- Compound gear in a small servo: takes the motor's motion and passes it on, slowed 52:9 and then 50:11.
- Turns on a fixed, hardened 1.5 mm pin, greased, at up to 3,300 rpm. The pin is pressed in through the gear from above.
- Datum: the gear's underside, z = 0, which runs on a fixed pad of glass-filled nylon, 3.8 mm across.
- Driver: brass pinion, 9 teeth, module 0.3, 20°, tip 3.5 mm, 9.15 mm away, z = -0.7 to 1.7. Force 2.4 N at stall.
- Driven: glass-filled nylon wheel of 50 teeth, module 0.3, tip 15.36 mm, on the driver's axis, z = 1.6 to 3.8. Force 11 N at stall, a third of it in steady work.
- Another gear on the same pin, of glass-filled PBT, rests above, from z = 4.4.
- Up to 60 °C; 100,000 needed yearly.

Speed is high here and force is low, which suits acetal: it slides well on steel and brass, and the steady load, a third of 11 N, is light on a 2.2 mm face. Stall is not: if one tooth took it all at its tip, the 9 N that bend it would load the root with 6 × 9 × 0.61 / (2.2 × 0.59²) = 43 MPa, and acetal yields near 45 MPa at 60 °C. The margin comes from the next pair of teeth, which shares the load at that point. Glass fibre in the driven wheel, the pad and the gear above can scour acetal, so the teeth and end faces need grease as well as the pin. Both rings of teeth are moulded in one half of the tool, so they stay true to each other.

The wheel has 52 teeth and is 1.0 mm thick, which leaves 0.6 mm under the driven wheel. The 11-tooth pinion above it, shifted outward for stronger roots, runs up to z = 4.35. Its end face carries the next gear, so no washer is needed.

The bore is 1.54 mm, 0.04 mm free on the pin, and chamfered at both ends so that the pin enters without shaving it. Three gates spaced evenly round the axis fill the thin wheel evenly. Their stubs lie in wells 0.15 mm deep, clear of anything close below.

The part in CadQuery (millimetres):

```python
"""First gear."""

import math
import cadquery as cq

BORE_LEAD_IN = 0.2  # chamfers at pin bores
FIT = 0.05
STAGES = [(9, 52, 0.3, 0.45), (11, 50, 0.3, 0.45), (9, 31, 0.45, 0.4), (10, 27, 0.6, 0.1)]
CENTRES = [9.15, 9.15, 9.15, 11.1]
TIP_D = [(3.5, 15.92), (4.12, 15.36), (5.2, 14.82), (7.3, 17.0)]  # pinion, wheel: each mesh has a contact ratio of 1.3 or more
BACKLASH = [0.07, 0.07, 0.04, 0.04]  # shared by pinion and wheel; sizes hold for nylon conditioned in room air
PRESSURE_ANGLE, TIP_CLEARANCE = 20, 0.25  # the clearance in modules; each root is one arc, tangent to both flanks
WHEEL_Z = [23.0, 24.6, 33.4, 27.4]  # undersides of the four wheels
WHEEL_B = [1.0, 2.2, 3.5, 5.4]  # their face widths, which leave 0.6 between gears that overlap
PIN_D = 1.5
BORE_PLAY = 0.04
PIN_BORE = PIN_D + BORE_PLAY
GATES, GATE_CIRCLES = 3, [6.0, 11.2, 6.6, 12.1]  # each gear is fed evenly round its axis, so that it comes out round
GATE_WELL_D, GATE_WELL_DEPTHS = 1.5, [0.15, 0.3]  # the gates' stubs lie sunk where a face runs close to another


def lean(height, angle):
    return height * math.tan(math.radians(angle))


def involute(angle):
    return math.tan(angle) - angle


def gear_plan(plane, stage, pinion, toward):
    """Involute teeth of a stage's pinion or wheel. Toward its mate, the pinion shows a tooth and the wheel a gap."""
    small, large, module, shift = STAGES[stage]
    pressure = math.radians(PRESSURE_ANGLE)
    working = math.acos(module * (small + large) / 2 * math.cos(pressure) / CENTRES[stage])
    both_shifts = (small + large) * (involute(working) - involute(pressure)) / (2 * math.tan(pressure))
    count, shift = (small, shift) if pinion else (large, both_shifts - shift)
    tip, mate_tip = (d / 2 for d in (TIP_D[stage] if pinion else TIP_D[stage][::-1]))
    base, root, pitch = module * count / 2 * math.cos(pressure), CENTRES[stage] - mate_tip - TIP_CLEARANCE * module, 2 * math.pi / count
    thickness = math.pi / 2 + 2 * shift * math.tan(pressure) - BACKLASH[stage] / 2 / module
    obliquity = lambda r: math.acos(min(base / r, 1))
    half = lambda r: thickness / count + involute(pressure) - involute(obliquity(r))
    polar = lambda r, angle: (r * math.cos(angle), r * math.sin(angle))
    foot = root  # where the root's arc touches the flank
    for _ in range(20):
        gap = pitch / 2 - half(foot)
        foot = root / (math.cos(gap) - math.sin(gap) * math.tan(math.pi / 4 - (gap + obliquity(foot)) / 2))
    radii = [foot + (tip - foot) * (k / 6) ** 1.5 for k in range(7)]
    first = math.radians(toward) + (0 if pinion else pitch / 2)
    plan = plane.moveTo(*polar(foot, first - half(foot)))
    for k in range(count):
        middle = first + pitch * k
        rising, falling = ([polar(r, middle + side * half(r)) for r in radii] for side in (-1, 1))
        plan = (
            plan.spline(rising[1:], includeCurrent=True)
            .threePointArc(polar(tip, middle), falling[-1])
            .spline(falling[-2::-1], includeCurrent=True)
            .threePointArc(polar(root, middle + pitch / 2), polar(foot, middle + pitch - half(foot)))
        )
    return plan.close()


height = WHEEL_Z[3] - FIT - WHEEL_Z[0]
wheel = gear_plan(cq.Workplane("XY"), 0, False, 0).extrude(WHEEL_B[0])
pinion = gear_plan(cq.Workplane("XY", origin=(0, 0, WHEEL_B[0])), 1, True, 0).extrude(height - WHEEL_B[0])

r, flare = PIN_BORE / 2, BORE_LEAD_IN * 0.6
bore = (
    cq.Workplane("XZ")
    .polyline([
        (0, 0),
        (r + flare, 0),
        (r, BORE_LEAD_IN),
        (r, height - flare),
        (r + flare, height),  # the pin is pressed in from above
        (0, height),
    ])
    .close()
    .revolve(360, (0, 0, 0), (0, 1, 0))
)

gate_wells = (
    cq.Workplane("XY")
    .polarArray(GATE_CIRCLES[0] / 2, 0, 360, GATES)
    .circle(GATE_WELL_D / 2 + lean(GATE_WELL_DEPTHS[0], 30))
    .extrude(GATE_WELL_DEPTHS[0], taper=30)
)

result = wheel.union(pinion).cut(bore).cut(gate_wells)
```
